Each folding arm of the drone locks onto a fixed half-joint in the body, and that half is yours. One part should serve all four corners: 400 a year.

Datum is the body's face on the arm's axis, outward positive. The body offers a 38 mm socket, 80 deep, with M5 screw holes from below at -38.5 and -49.5. The arm ends in a wedge, flat above and below: 17.5 mm thick at +19, growing by 7 degrees a side, on a 45.2 mm round body. A collar with an M48 x 2 internal thread from +4 to +22 pulls it in; its bore beyond the thread is 45.5 at the narrowest.

The rotor lifts up to 147 N at +512, and the joint must have no play. Unlocked, the arm swings 114 degrees sideways about an upright pin at -30, 28 mm beside the axis. A flat link, 6.35 mm thick, joins the arm to the pin; it lies in the joint's folding side and reaches back to -52.5. An 11 mm cable runs through the joint and swings out with it. The cable is threaded through with its 17 x 12 mm plug on, and its rubber boot seals the joint's inner end, in a 28 mm bore.

Thrust bends this joint with 147 × 0.504 = 74 N m, and the cable needs a slot down one side, so what is left has to be strong. I estimate 360 MPa at one spot on the bridge beside the slot, still to be tested. 6061 would yield at about 275, so I use 7075.

The body is turned: a 37.9 mm shank, 76 long, for bonding into the socket, then 20 mm of M48 x 2, then a 45.2 mm nose out to 44 mm. A fork with 7 degree flanks is milled across the nose. Its jaws lie above and below the wedge, where the bending acts, and the taper takes up all play. The floor is at 7.5 mm, 11.5 short of the wedge's tip, so the 11 mm cable is never nipped.

The slot is 14 mm wide and opens to the folding side. The two M5 holes are tapped on both sides, so the stub can be turned over for the other hand.

CAD program (build123d, mm):

```python
"""Hinge stub. The body's half of the joint, bonded into its socket. The fork's jaws take the arm's bending and its twist, on one bridge beside the cable's slot, which needs the strong alloy; tapped on both sides, it serves left and right. z runs outward along the arm from the body's face, x toward the side that the arm folds to, and y is upright"""

import math
from build123d import *

LOCK_D = 48
LOCK_L = 20
WEDGE_TIP, WEDGE_T, WEDGE_ANGLE, WEDGE_ROUND, FORK_FLOOR, FORK_END = 19, 17.5, 7, 5.6, 7.5, 44  # the arm's wedge in the stub's fork; it stops a cable's width short of the floor
SHANK_D = 37.9
SHANK_L = 76
SHANK_BORE = 28
SHANK_BORE_TO = -35
STUB_BORE = 18
STUB_SCREWS = (-38.5, -49.5)
STUB_SLOT_W, STUB_SLOT_END, STUB_SLOT_FLOOR = 14, -56, -1  # the cable swings out of the stub with the arm
FLANGE_D = 45.2
ON_END = (Align.CENTER, Align.CENTER, Align.MIN)
X, Y, Z = Vector(1, 0, 0), Vector(0, 1, 0), Vector(0, 0, 1)


def aim(at, way, out=None):
    """A place whose z points along way and, if given, whose x along out."""
    return Location(Plane(origin=at, x_dir=out, z_dir=way))


def rod(at, way, d, length, mode=Mode.ADD):
    with Locations(aim(at, way)):
        Cylinder(d / 2, length, align=ON_END, mode=mode)


def bore(at, way, d, length):
    rod(at, way, d, length, Mode.SUBTRACT)


def rise(degrees):
    return math.tan(math.radians(degrees))


def outline(points, inset=0, plane=Plane.XY):
    """A closed polygon as a sketch, drawn in by inset."""
    turn = sum(a[0] * b[1] - a[1] * b[0] for a, b in zip(points, [*points[1:], points[0]]))
    with BuildSketch(plane) as flat:
        Polygon(*(points if turn > 0 else points[::-1]), align=None)
        if inset:
            offset(amount=-inset, kind=Kind.INTERSECTION)
    return flat.sketch


def turned(outside, inside=None):
    """Revolves a profile of (diameter, z), both given from the same end."""
    inside = inside or [(0, outside[0][1]), (0, outside[-1][1])]
    revolve(outline([(d / 2, z) for d, z in [*outside, *inside[::-1]]], plane=Plane.XZ), Axis.Z)


STUB_OUTSIDE = [(SHANK_D - 1.6, -SHANK_L), (SHANK_D, 0.8 - SHANK_L), (SHANK_D, 0), (LOCK_D - 2.6, 0), (LOCK_D, 1.3), (LOCK_D, LOCK_L - 1.4), (FLANGE_D, LOCK_L), (FLANGE_D, FORK_END - 1), (FLANGE_D - 2, FORK_END)]
STUB_INSIDE = [(SHANK_BORE + 2, -SHANK_L), (SHANK_BORE, 1 - SHANK_L), (SHANK_BORE, SHANK_BORE_TO), (STUB_BORE, SHANK_BORE_TO + 5), (STUB_BORE, FORK_END)]
SIDE_VIEW = Plane(origin=(0, 0, 0), x_dir=Z, z_dir=X)  # z runs across it


def flank(z):
    """Half the wedge's thickness."""
    return WEDGE_T / 2 + (z - WEDGE_TIP) * rise(WEDGE_ANGLE)


def fork_gap(end):
    """The room between the stub's jaws, from the side."""
    with BuildSketch() as gap:
        add(outline([(z, y * flank(z)) for z, y in ((FORK_FLOOR, 1), (FORK_FLOOR, -1), (end, -1), (end, 1))]))
        fillet(gap.vertices().group_by(Axis.X)[0], WEDGE_ROUND)
    return gap.sketch


def side_groove(start, end, width, floor):
    """Opens toward the side that the arm folds to."""
    with BuildPart() as groove:
        with BuildSketch(SIDE_VIEW.offset(floor)):
            with Locations(((start + end) / 2, 0)):
                SlotOverall(end - start, width)
        extrude(amount=LOCK_D)
    return groove.part


with BuildPart() as stub:
    turned(STUB_OUTSIDE, STUB_INSIDE)
    extrude(SIDE_VIEW * fork_gap(FORK_END + 1), amount=LOCK_D, both=True, mode=Mode.SUBTRACT)
    add(side_groove(STUB_SLOT_END, FORK_END, STUB_SLOT_W, STUB_SLOT_FLOOR), mode=Mode.SUBTRACT)
    for along in STUB_SCREWS:
        bore((0, -LOCK_D, along), Y, 5, 2 * LOCK_D)

result = stub.part
```
